- Wheel-side half of a small gearbox that also holds its motor. Datum: output axis and joint face; z toward the wheel, motor toward −x.
- Output shaft: 5.45 mm, 200 rpm, about 5 N on this side. Gear thrust face at z = 8.1; gear tips at radius 9.35.
- Gear pin: 2 mm steel, 17.5 to 18.5 long, at x = −11.9, held firmly.
- Motor: axis along x in the joint face, 20 across, 15 over flats, front at x = −26.3, boss 6 mm.
- Retaining strap: 0.5 thick, 3.4 mm opening centred at x = −32.1, lying 8.6 from the joint face.
- Mounting bolts: M3 at x = −20.5, y = ±8.75.
- Other half: brings 2 mm tapping screws at x = 8.1, y = ±8.05.
- Wheel: hub from z = 10.6, barrel from 12.7.
- 10,000 a year.

ABS moulds accurately and stays stiff in thin walls, and everything here opens toward the joint face, so a plain two-part mould does it. Walls are 1.2 mm with 1° of draft.

The shaft's bore is 5.65 mm at the outer face. A 0.6 mm boss outside lengthens it to 1.8 mm and still clears the hub by 0.6. The pin needs more depth than the wall has, so a closed cap outside gives a seat 2.8 mm deep, 0.03 under the pin's size. The cap ends at z = 12, short of the wheel's barrel.

The neck's walls are 1 mm, and two ribs press on the motor's flat by 0.03 mm. A hook stands 0.5 mm out for the strap, ramped on the side it slides over.

Round the screw pilots, spigots 3.6 mm across stand 1.6 mm past the joint and locate the other half. They just clear the gear tips.

The model, in CadQuery:

```python
"""Outer case."""

from math import radians, tan
import cadquery as cq

SIDES = (-1, 1)  # left, right
DRAFT = 1
FINE_DRAFT = 0.6  # ribs, bores and seats
CASE_FRONT, CASE_REAR, CASE_W, CASE_T = -26.3, 11.3, 22.5, 18.8  # a TT gear motor's case
CASE_WALL, CASE_CORNER, CASE_EDGE = 1.2, 3, 0.8
CASE_FLOOR = CASE_T / 2 - CASE_WALL
BOLT_X, BOLT_PITCH, BOLT_HOLE = -20.5, 17.5, 3.1
NECK_END, NECK_R, NECK_T = -37.5, 11.1, 17.2
HOOK_X, HOOK_L, HOOK_W = -33.5, 2.8, 2.8  # the strap's hooks
LUG_X, LUG_W, LUG_T, LUG_HOLE = 14.3, 5.4, 3, 2.8
CASE_SCREW_X, CASE_SCREW_Y, CASE_SCREW_Z = 8.1, 8.05, -2.8
SPIGOT_D, SPIGOT_H = 3.6, -CASE_SCREW_Z - CASE_WALL
SHAFT_D = 5.45
JOURNAL_D, JOURNAL_BOSS_D = SHAFT_D + 0.2, 8  # the bores that the shaft runs in, greased
PIN_D = 2
PIN_L = 18
PIN_GRIP = 0.03
PIN_SEAT, PIN_FLOOR = 2.8, 1  # an ISO 2338 pin, 17.5 to 18.5 long, bottoms in the outer seat and never in the inner
PIN_Z = CASE_FLOOR + PIN_SEAT - PIN_L
GRIP_RIB_Y, GRIP_RIB_W, GRIP_RIB_L, MOTOR_GRIP = 3.5, 0.8, 9, 0.03  # ribs in the neck press on the motor's flats
MODULE = 0.5
SMALL_TEETH, LARGE_TEETH = 12, 36  # crown to second gear, and third gear to output
CENTRE_TRIM = 0.1  # under load the gears stand apart by the play in their bores, so the pin stands closer
PIN_X = CENTRE_TRIM - MODULE * (SMALL_TEETH + LARGE_TEETH) / 2
GEAR_ROOM = 9.58  # radius kept free for the large wheels
MOTOR_D = 20
MOTOR_FLATS = 15
MOTOR_BOSS_D = 6
STRAP_T = 0.5


def lean(height, angle=FINE_DRAFT):
    """How far a drafted wall leans over a height."""
    return height * tan(radians(angle))


def flatted(d, flats):
    """A circle with two flats, which face +y and -y."""
    return cq.Sketch().circle(d / 2).rect(d + 1, flats, mode="i")


def cone(r_bottom, r_top, bottom, height, points=((0, 0),)):
    """Upright cones at the points, from the height of their bottom."""
    solid = cq.Solid.makeCone(r_bottom, r_top, height, cq.Vector(0, 0, bottom), cq.Vector(0, 0, 1))
    return cq.Workplane("XY").pushPoints(list(points)).eachpoint(lambda loc: solid.moved(loc), True)


BOLTS = [(BOLT_X, s * BOLT_PITCH / 2) for s in SIDES]
CASE_SCREWS = [(CASE_SCREW_X, s * CASE_SCREW_Y) for s in SIDES]


def case_block(inset, height):
    """The case's drafted block, with its walls set in."""
    plan = (
        cq.Sketch()
        .rect(CASE_REAR - CASE_FRONT - 2 * inset, CASE_W - 2 * inset)
        .vertices(">X")
        .fillet(CASE_CORNER - inset)
        .reset()
        .vertices("<X")
        .fillet(CASE_WALL + 0.4 - inset)
        .reset()
    )
    return (
        cq.Workplane("XY", origin=((CASE_FRONT + CASE_REAR) / 2, 0, 0))
        .placeSketch(plan)
        .extrude(height, taper=DRAFT)
    )


def case_outside():
    """The solid form of a half, with all that is seen from outside."""
    neck_end = (
        cq.Workplane("XY", origin=(NECK_END + 10, 0, 0))
        .rect(20, 2 * CASE_W)
        .extrude(CASE_T, taper=DRAFT)
    )
    neck = (
        cq.Workplane("YZ", origin=(NECK_END - 1, 0, 0))
        .placeSketch(flatted(2 * NECK_R, NECK_T))
        .extrude(CASE_FRONT - NECK_END + 3)
        .intersect(neck_end)
    )
    # hook: a ramp toward the motor's end, a square face behind
    foot = NECK_T / 2 - 0.3
    hook = (
        cq.Workplane("XZ")
        .polyline([
            (HOOK_X, foot),
            (HOOK_X + HOOK_L, foot),
            (HOOK_X + HOOK_L, NECK_T / 2 + STRAP_T),
            (HOOK_X + 1.4, NECK_T / 2 + STRAP_T),
            (HOOK_X, NECK_T / 2),
        ])
        .close()
        .extrude(HOOK_W / 2, both=True)
    )
    lug = (
        cq.Workplane("XY")
        .pushPoints([(LUG_X - 1.5, 0)])
        .slot2D(3 + LUG_W, LUG_W)
        .pushPoints([(LUG_X, 0)])
        .circle(LUG_HOLE / 2)
        .extrude(LUG_T / 2)
    )
    journal_boss = cq.Workplane("XY", origin=(0, 0, CASE_T / 2)).circle(JOURNAL_BOSS_D / 2).extrude(0.6)
    pin_cap = cone(2.1, 2, CASE_T / 2, PIN_SEAT + PIN_FLOOR - CASE_WALL, [(PIN_X, 0)])  # closes the pin's seat
    return (
        case_block(0, CASE_T / 2)
        .faces(">Z")
        .edges()
        .fillet(CASE_EDGE)
        .union(neck)
        .union(hook)
        .union(lug)
        .union(journal_boss)
        .union(pin_cap)
    )


def boss(point, d, reach):
    """A drafted boss that hangs from a half's floor; reach: how far it runs on in x and y, into the walls."""
    section = (
        cq.Sketch()
        .rect(d + abs(reach[0]), d + abs(reach[1]))
        .vertices()
        .fillet(d / 2 - 0.1)
        .reset()
    )
    return (
        cq.Workplane("XY", origin=(point[0] + reach[0] / 2, point[1] + reach[1] / 2, CASE_FLOOR))
        .placeSketch(section)
        .extrude(-CASE_FLOOR, taper=DRAFT)
    )


bulkhead = CASE_FRONT + CASE_WALL
room = case_block(CASE_WALL, CASE_FLOOR)
for side, bolt, screw in zip(SIDES, BOLTS, CASE_SCREWS):
    room = room.cut(boss(bolt, BOLT_HOLE + 2.4, (0, 3 * side)))
    room = room.cut(boss(screw, 3.9, (3, 3 * side)))

cradle_end = (
    cq.Workplane("XY", origin=(CASE_FRONT + 0.06 - 10, 0, 0))
    .rect(20, 2 * CASE_W)
    .extrude(CASE_T, taper=FINE_DRAFT)
)
grip_ribs = (
    cq.Workplane("XY", origin=((NECK_END + CASE_FRONT) / 2, 0, MOTOR_FLATS / 2 - MOTOR_GRIP))
    .pushPoints([(0, s * GRIP_RIB_Y) for s in SIDES])
    .box(GRIP_RIB_L, GRIP_RIB_W, CASE_WALL, centered=(True, True, False))
)
cradle = (
    cq.Workplane("YZ", origin=(NECK_END - 1, 0, 0))
    .placeSketch(flatted(MOTOR_D + 0.2, MOTOR_FLATS + 0.2))
    .extrude(CASE_FRONT - NECK_END + 2)
    .intersect(cradle_end)
    .cut(grip_ribs)
)

motor_boss_hole = (
    cq.Workplane("YZ", origin=(bulkhead, 0, 0))
    .circle(MOTOR_BOSS_D / 2 + 0.05)
    .extrude(1.5 * CASE_WALL, both=True)
)
bolt_holes = cone(BOLT_HOLE / 2 + lean(CASE_T / 2), BOLT_HOLE / 2, 0, CASE_T / 2, BOLTS)
journal = cone(JOURNAL_D / 2 + lean(CASE_T / 2, DRAFT), JOURNAL_D / 2 - lean(1, DRAFT), 0, CASE_T / 2 + 1)
pin_seat = cq.Workplane("XY", origin=(PIN_X, 0, 0)).circle((PIN_D - PIN_GRIP) / 2).extrude(PIN_Z + PIN_L)
pin_lead = cone(PIN_D / 2 + 0.2, (PIN_D - PIN_GRIP) / 2, CASE_FLOOR, 0.3, [(PIN_X, 0)])

# stands in the other half's corner
spigots = cone(SPIGOT_D / 2 - lean(SPIGOT_H, DRAFT), SPIGOT_D / 2, -SPIGOT_H, SPIGOT_H, CASE_SCREWS)
r = 0.8  # pilot hole
pilots = cone(r + lean(SPIGOT_H + 1), r - lean(CASE_FLOOR - 1), -SPIGOT_H, CASE_FLOOR + SPIGOT_H, CASE_SCREWS)
gear_room = cone(GEAR_ROOM + lean(CASE_FLOOR + SPIGOT_H), GEAR_ROOM, -SPIGOT_H, CASE_FLOOR + SPIGOT_H)

result = (
    case_outside()
    .cut(room)
    .cut(cradle)
    .cut(motor_boss_hole)
    .cut(bolt_holes)
    .cut(journal)
    .cut(pin_seat)
    .cut(pin_lead)
    .union(spigots)
    .cut(pilots)
    .cut(gear_room)
)
```
